A pipette is to hang on the user's forefinger, left or right, without being gripped; this part carries it there. It turns by 30° to each side about the plunger's axis, on a 9.4 mm collar, in the 2.9 mm space between the housing's deck and the cap above it. The cap reaches 19 mm behind the axis and the housing's back 22 mm. A 2.2 mm tapping screw comes down through an arc slot in the cap, 7.3 mm ahead of the axis, and ends 5.7 mm below the cap's underside; the deck is open there. The screw draws the part up against the cap, so that friction holds its angle. A finger about 20 mm thick must fit behind the housing. The load is 12 N upward, 32 mm behind the axis. The part is wiped with ethanol and bleach, and 20,000 are needed a year.

The part must slide on a plastic collar without grease and flex a little under the hand, so it is moulded in acetal, though bleach slowly attacks it. Its hub is a disc 19.4 mm across and 2.6 mm thick, with a 9.6 mm bore for the collar. That thickness alone would give the screw too little thread, so a 4.6 mm boss runs on below the deck and lets it bite over its full 5.7 mm.

Behind the hub the part becomes a saddle 27 to 30 mm wide and a little over 2 mm thick. It rises over the finger and curls down behind it to 14.5 mm below the deck. Its edges bend away from the finger, so that no rim presses into it.

The saddle's top lies 0.3 mm lower than the hub's, so the part bears first on the cap at the hub's rim, 9.7 mm behind the axis, and not at the cap's edge. There the load has a lever of 22.3 mm: 12 × 22.3 = 268 N mm, or about 21 N/mm² in a flat 16 × 2.2 mm section. That is a third of acetal's yield stress of some 65 N/mm², so the part bears it.

The part in CadQuery (millimetres):

```python
"""Hook."""

import cadquery as cq

DECK_Z = 129
HUB_TOP = 131.9
PILOT = 1.75
BOSS = 4.6
HOOK_SCREW_R = 7.3
HOOK_HUB_D = 19.4
HOOK = [(8, 130.6, 8, 130.6, 5), (14, 130.5, 12, 130.5, 10.5), (20, 130.4, 16.5, 130.4, 13.3), (22.5, 130.6, 18.5, 130.6, 13.3), (23, 134.5, 20.5, 135, 13),
        (26.5, 136, 24.5, 138.5, 13.5), (32, 136, 32, 139.5, 13.5), (38.5, 133.5, 40, 137, 13.5), (44.5, 128.5, 46.5, 130.5, 14.5),
        (48, 122.5, 49.5, 123, 15), (49.5, 117, 50.5, 117, 12), (50.3, 114.5, 50.3, 114.5, 4)]


def rod(d, start, end, draft=0.0):
    """A pin or hole between two points, which narrows by its draft."""
    way = cq.Vector(*end) - cq.Vector(*start)
    profile = cq.Workplane(cq.Plane(origin=start, normal=way)).circle(d / 2)
    return profile.extrude(way.Length, taper=draft) if draft else profile.extrude(way.Length)


def both_sides(half):
    """An outline from its +y half."""
    return [*half, *((p[0], -p[1], *p[2:]) for p in half[::-1] if p[1])]


def subdivide(line, closed=False):
    ring = line[-1:] * closed + line + line[:closed]
    inner = [p for a, b, c in zip(ring, ring[1:], ring[2:]) for p in ((a + b * 6 + c) / 8, (b + c) / 2)]
    return inner if closed else [line[0], (line[0] + line[1]) / 2, *inner, line[-1]]


def sculpt(cage):
    """The smooth solid in a cage of rings, with flat ends."""
    rings = [subdivide(subdivide(ring, True), True) for ring in cage]
    net = zip(*(subdivide(subdivide(list(line))) for line in zip(*rings)))
    rows = [[*row[-2:], *row[:-1]] for row in net]
    side = cq.Face.makeSplineApprox(rows, tol=0.03)
    ends = [cq.Face.makeFromWires(cq.Wire.assembleEdges([e])) for e in side.Edges() if e.IsClosed()]
    return cq.Solid.makeSolid(cq.Shell.makeShell([side, *ends])).fix()


cage, ring = [], both_sides([(1.2, 0.25), (1.1, 0.65), (1, 0.92), (0.5, 1.05), (-0.5, 1.05), (-1, 0.92), (-1.1, 0.65), (-1.2, 0.25)])
for before, (x, z, edge_x, edge_z, half), after in zip(HOOK[:1] + HOOK, HOOK, HOOK[1:] + HOOK[-1:]):
    out = cq.Vector(before[1] - after[1], 0, after[0] - before[0]).normalized()
    cage.append([cq.Vector(x, k * half, z) + cq.Vector(edge_x - x, 0, edge_z - z) * k * k + out * t for t, k in ring])

result = (
    cq.Workplane(obj=sculpt(cage))
    .union(rod(HOOK_HUB_D, (0, 0, DECK_Z + 0.3), (0, 0, HUB_TOP)))
    .union(rod(BOSS, (-HOOK_SCREW_R, 0, DECK_Z + 1), (-HOOK_SCREW_R, 0, DECK_Z - 3.3), 0.6))
    .cut(rod(9.6, (0, 0, 120), (0, 0, 133)))
    .cut(rod(PILOT, (-HOOK_SCREW_R, 0, 120), (-HOOK_SCREW_R, 0, 133)))
)
```
